Twelve separately wound teeth make up the stator of a small servo motor, and this sheet is stacked to form each of them, 51 mm long. All radii are from the motor's axis. The twelve teeth close into a ring that a housing with a 55 mm bore is shrunk on; inside turns a rotor 28 mm across. Each coil needs the room from 15.45 to 24.35 mm radius on both flanks. An end insulator locates with a 1 mm peg at 25.8 mm. The gap field averages 0.7 T over the 7.5 mm tooth pitch and alternates at 250 Hz, 417 Hz at top speed. The year's need is 720,000 stacks, which nobody can build by hand.

Each sheet is a 30° T blanked from 0.5 mm M400-50A, so 102 make a stack. The tooth is 4.2 mm wide and carries 0.7 × 7.5 / 4.2 = 1.25 T. The yoke takes half the flux and is 2.1 mm deep at the joint to the next tooth, which also gives 1.25 T. Both leave some room for peak current.

The tip widens to 5.8 mm to gather flux and hold the coil, and leaves a 1.7 mm mouth to the next tooth. The bore of 28.8 mm gives a 0.4 mm air gap; the outside is 55.1 mm, for 0.1 mm of shrink.

A round tongue on one side fits the neighbour's groove with 0.04 mm of radial play. Two half-sheared dimples, 1.5 mm across and 0.25 high, press each sheet into the one before while still under the die. If every sheet had them, the press would deliver one endless bar instead of stacks of 102. So the first sheet of each stack has two 1.5 mm holes right through in place of its dimples: it stays free of the stack before and still grips the sheet that follows, and finished stacks leave the press. The model builds this first sheet as a part of its own, `first_sheet`; its result is the sheet with dimples, of which each stack has 101. A 1.2 mm hole takes the peg.

The model, in OpenSCAD:

```openscad
// Stator lamination.

$fn = 360;

PRESS = 0.03;
BOND = 0.04;
SHRINK = 0.1;
FRONT_BORE = 55;
TEETH = 12;
SHEET = 0.5;
STATOR_D = FRONT_BORE + SHRINK;
STATOR_BORE = 28.8;
YOKE_X = 24.6;
NECK_X = 15.5;
SHOE_X = 14.7;
TOOTH_W = 4.2;
SHOE_W = 5.8;
SLOT_R = 0.25;
TONGUE_AT = 26.5;
TONGUE_R = 0.5;
DIMPLES = [17.5, 22.5];  // half-sheared, on the tooth's middle: each sheet is pressed into the one before
DIMPLE_D = 1.5;
DIMPLE_H = 0.25;
PEG_X = 25.8;
PEG_HOLE = 1.2;
eps = 0.01;

half = 180 / TEETH;
flank = [
    [STATOR_D / 2, STATOR_D / 2 * tan(half)],
    [YOKE_X, YOKE_X * tan(half)],
    [YOKE_X, TOOTH_W / 2],
    [NECK_X, TOOTH_W / 2],
    [SHOE_X, SHOE_W / 2],
    [0, SHOE_W / 2]
];
other = [for (i = [len(flank) - 1 : -1 : 0]) [flank[i][0], -flank[i][1]]];

module tee() {
    difference() {
        union() {
            intersection() {
                circle(d = STATOR_D);
                // rounds the slot's inner corners only
                offset(r = -SLOT_R) offset(delta = SLOT_R)
                    polygon(concat(flank, other));
            }
            rotate(half) translate([TONGUE_AT, 0]) circle(TONGUE_R - BOND);
        }
        circle(d = STATOR_BORE);
        rotate(-half) translate([TONGUE_AT, 0]) circle(TONGUE_R);
        translate([PEG_X, 0]) circle(d = PEG_HOLE);
    }
}

module lamination() {
    difference() {
        union() {
            linear_extrude(SHEET) tee();
            for (x = DIMPLES)
                translate([x, 0, SHEET - eps])
                    cylinder(d = DIMPLE_D + PRESS / 2, h = DIMPLE_H + eps);
        }
        for (x = DIMPLES)
            translate([x, 0, -eps])
                cylinder(d = DIMPLE_D, h = DIMPLE_H + eps);
    }
}

lamination();
```
